The legs of our robot pass close to each other, and a robe hangs round them. Please design the cover for the inner side of the right calf, 5,000 a year.

Measured from the knee axis: x down, y back, z inward from the shank's middle plane, where the outer cover's edge lies.
- Stay within z = 60, so that the legs pass.
- The thigh's barrel, 99 mm across, turns about the knee axis through the whole depth of your part. With the knee bent to its limit, 165°, the back of the thigh comes to y = 46 at x = 125, and a boss on the hip roll link, just beyond the thigh, to y = 38 at x = 161.
- An ankle crank turns about (89, -6). Its ball joint sits at (84, 28) when the foot is level, and the screw head there reaches z = 42.
- The rear of a second drive, 58 mm across at (159, -15.5), reaches z = 34.5, and the two screw heads on it z = 36.5.
- That drive's cable comes out of the crank's middle and bends over to the drive's rear. It reaches about z = 42.
- A rod, 6 mm thick, runs from the crank's ball joint, at z = 33.5, to the heel's at (295, 34), z = 19. When the foot rolls onto its inner edge, by 15° at most, the heel's ball joint moves to z = 24.
- The shank's face at z = 21 has M3 threads at (124, -24) and (236, -9).

No load but knocks from the other leg.

Here the thigh's barrel fills the full depth, so the cover can't reach over the knee. I end it below the joint: its upper edge lies 51.5 mm or more from the knee axis in the middle, 2 mm clear of the barrel, and slants upward at the front and back to close the calf's outline.

It is moulded in PC-ABS with a 2 mm wall, which is tough enough for a knock from the other foot.

The crank's screw head at z = 42 sets the depth. The outside is at 49 over the calf's middle and curves in toward the back, which leaves nearly 2 mm over the head. Lower down it comes in to 36 mm at the open hem, where the rod leaves. All of it stays well within the 60 mm allowed between the legs.

The rod sets the hem's depth. With the foot rolled 15° onto its inner edge, the rod would just touch the inside of the wall at a hem of 34 mm. The 36 mm, and a wall that deepens to 39 mm over the next 25 mm up, leave it about 1.5 mm.

The cover doesn't allow the knee its full 165° as drawn: its back lies at y = 45 where the hip roll link's boss comes to y = 38, and the two meet at about 162°. The calf's back must be redrawn to stay short of the boss. Until then the controller must stop the knee at 160°, which leaves about 7 mm.

Two bosses reach in to the shank's face. The screws enter from the inner side through recesses, with 2 mm of plastic under each head. The walls lean toward the opening, so the mould needs no slides.

CAD program (CadQuery, mm):

```python
"""Right inner calf cover, made as the mirror image of the left one.
The origin is the knee axis in the shank's middle plane. In the result x runs down, y forward and z outward, so the brief's y and z change sign.
The rows and screws below are the left cover's: x down, y back, z outward."""

import math
import cadquery as cq

DRAFT = 1.5
LEAN = math.tan(math.radians(DRAFT))
CLEAR = {3: 3.4}
FLANGE_DRAFT = 0.6
WALL = 2
SHIN_HALF = 21
KNEE_CLEAR = 51.5
CALF_SCREWS = [(124, -24), (236, -9)]
CALF_ROWS = [(-38, -38, 38, -49, 58, 4), (10, -42, 38, -49, 58, 4), (55, -50, 40, -49, 58, 4.5), (92, -53, 46, -49, 54, 4.5),
             (160, -57.5, 45, -46, 48, 4), (190, -54, 44, -42, 45, 4), (222, -43.5, 45, -39, 38, 3.8), (248, -33, 47, -36, 34, 3.8)]  # the last two are deeper on the inner side, for the rod when the foot rolls
CALF_NOSE = 38
CALF_SCOOP = [(-60, -60), (22, -60), (KNEE_CLEAR - 5, -22), (KNEE_CLEAR - 5, 22), (22, 60), (-60, 60)]


def loft_section(x, y0, y1, z0, n, mid, slope):
    """The outline across X at x, below mid: y0 to y1 wide at height mid, down to z0. n: 2 an ellipse, 3 full, 6 nearly square. It leans in from mid by slope, the draft."""
    y, half, high = (y0 + y1) / 2, (y1 - y0) / 2, z0 - mid
    lean = min(slope * abs(high), 0.6 * half)
    fine = []
    for k in range(401):
        t = k * math.pi / 400
        rise = abs(math.sin(t)) ** (2 / n) if 0 < k < 400 else 0
        across = math.copysign(abs(math.cos(t)) ** (2 / n), math.cos(t))
        fine.append(cq.Vector(x, y + (half - lean * rise) * across, mid + high * rise))
    run = [0]
    for a, b in zip(fine, fine[1:]):
        run.append(run[-1] + (b - a).Length)
    points = [fine[0]]
    for k in range(1, 12):
        s = run[-1] * k / 12
        i = max(j for j, length in enumerate(run) if length <= s)
        points.append(fine[i] + (fine[i + 1] - fine[i]) * ((s - run[i]) / (run[i + 1] - run[i])))
    points.append(fine[-1])
    ways = [cq.Vector(0, -lean, way * high).normalized() * (run[-1] / 12) for way in (1, -1)]
    curve = cq.Edge.makeSpline(points, tangents=ways, parameters=list(range(13)), scale=False)
    return cq.Wire.assembleEdges([curve, cq.Edge.makeLine(cq.Vector(x, y0, mid), cq.Vector(x, y1, mid))])


def rounded(row, depth):
    """Rows that close the end over depth as a barrel about z, which narrows at its tip, for draft."""
    x, y0, y1, z0, z1, n = row
    y, out = (y0 + y1) / 2, []
    for f in (0.12, 0.2, 0.3, 0.4, 0.5, 0.6, 0.7, 0.8, 0.87, 0.93, 0.97, 0.99, 1):
        fz = 1 - (1 - f) ** 4 * 1.3
        out.append((x + depth * (1 - math.sqrt(1 - f * f)), y + (y0 - y) * f, y + (y1 - y) * f, z0 * fz, z1 * fz, n))
    return out


def even(rows):
    """Rows at even steps, on curves that pass through the given ones and never overshoot them: a loft through uneven sections bulges."""
    steps = [math.hypot(b[0] - a[0], max(abs(v - u) for u, v in zip(a[1:5], b[1:5]))) for a, b in zip(rows, rows[1:])]
    rates = [[(v - u) / h for u, v in zip(a, b)] for a, b, h in zip(rows, rows[1:], steps)]
    slopes = [rates[0], *([2 * p * q / (p + q) if p * q > 0 else 0 for p, q in zip(a, b)] for a, b in zip(rates, rates[1:])), rates[-1]]
    out, count = [], min(max(round(sum(steps) / 15), 20), 40)
    for i in range(count):
        s, k = i * sum(steps) / (count - 1), 0
        while k < len(steps) - 1 and s > steps[k]:
            s, k = s - steps[k], k + 1
        t, h = s / steps[k], steps[k]
        out.append([(1 + 2 * t) * (1 - t) ** 2 * a + t * (1 - t) ** 2 * h * p + t * t * (3 - 2 * t) * b + t * t * (t - 1) * h * q
                    for a, b, p, q in zip(rows[k], rows[k + 1], slopes[k], slopes[k + 1])])
    return out


def inner_rows(rows, wall):
    """The rows of the room inside a wall; it runs 1 past the open end."""
    out = []
    for k, r in enumerate(rows):
        a, b = rows[max(k - 1, 0)], rows[min(k + 1, len(rows) - 1)]
        sides = [r[i] + wall * math.hypot(1, (b[i] - a[i]) / (b[0] - a[0])) * (1 if i % 2 else -1) for i in range(1, 5)]
        out.append((r[0], *sides, r[5]))
    out[0] = (out[0][0] + wall, *out[0][1:])
    out[-1] = (out[-1][0] + 1, *out[-1][1:])
    return out


def body(rows, nose, mid=0):
    """A smooth solid along X through rows (x, y0, y1, z0, z1, n), of which only what lies below mid is made. Its first end is closed over the depth nose, its last is square."""
    rows = even(rounded(rows[0], nose) + rows[1:])
    sections = []
    for k, (x, y0, y1, z0, _, n) in enumerate(rows):
        a, b = rows[max(k - 1, 0)], rows[min(k + 1, len(rows) - 1)]
        steep = min(math.hypot(1, max(abs(b[1] - a[1]), abs(b[2] - a[2])) / (b[0] - a[0])), 4)
        sections.append(loft_section(x, y0, y1, z0, n, mid, LEAN * steep))
    return cq.Workplane(obj=cq.Solid.makeLoft(sections))


def peg(x, y, d, z0, z1, lean=LEAN):
    """A round boss or core pin: d across at its tip z0, widening with draft to z1."""
    height = abs(z1 - z0)
    return cq.Workplane(obj=cq.Solid.makeCone(d / 2, d / 2 + lean * height, height, cq.Vector(x, y, z0), cq.Vector(0, 0, z1 - z0)))


def make_left_inner_calf_cover():
    level, screw = -SHIN_HALF, 3
    floor = level - 2
    outer = body(CALF_ROWS, CALF_NOSE)
    room = body(inner_rows(CALF_ROWS, WALL), CALF_NOSE - WALL, mid=1)
    for x, y in CALF_SCREWS:
        room = room.cut(peg(x, y, 9.5, level, -60))
    cover = outer.cut(room)

    # the open lower end, with draft from the parting
    end = CALF_ROWS[-1][0] - 1
    slope = math.tan(math.radians(FLANGE_DRAFT))
    hem = (
        cq.Workplane("XZ")
        .polyline([(end - slope * 150, -150), (end + 150, -150), (end + 150, 150), (end + slope * 150, 150)])
        .close()
        .extrude(200, both=True)
    )
    scoop = (
        cq.Workplane("XY", origin=(0, 0, -60))
        .polyline(CALF_SCOOP)
        .close()
        .offset2D(5 + 62 * LEAN)
        .extrude(62, taper=DRAFT)
    )
    cover = cover.cut(hem).cut(scoop)

    # the recess for a screw's head, with the hole for its shank
    for x, y in CALF_SCREWS:
        cover = cover.cut(peg(x, y, 2 * screw + 0.5, floor, -60))
        cover = cover.cut(peg(x, y, CLEAR[screw], level, floor, 0.7 * LEAN))
    return cover


result = make_left_inner_calf_cover().mirror("XZ")
```
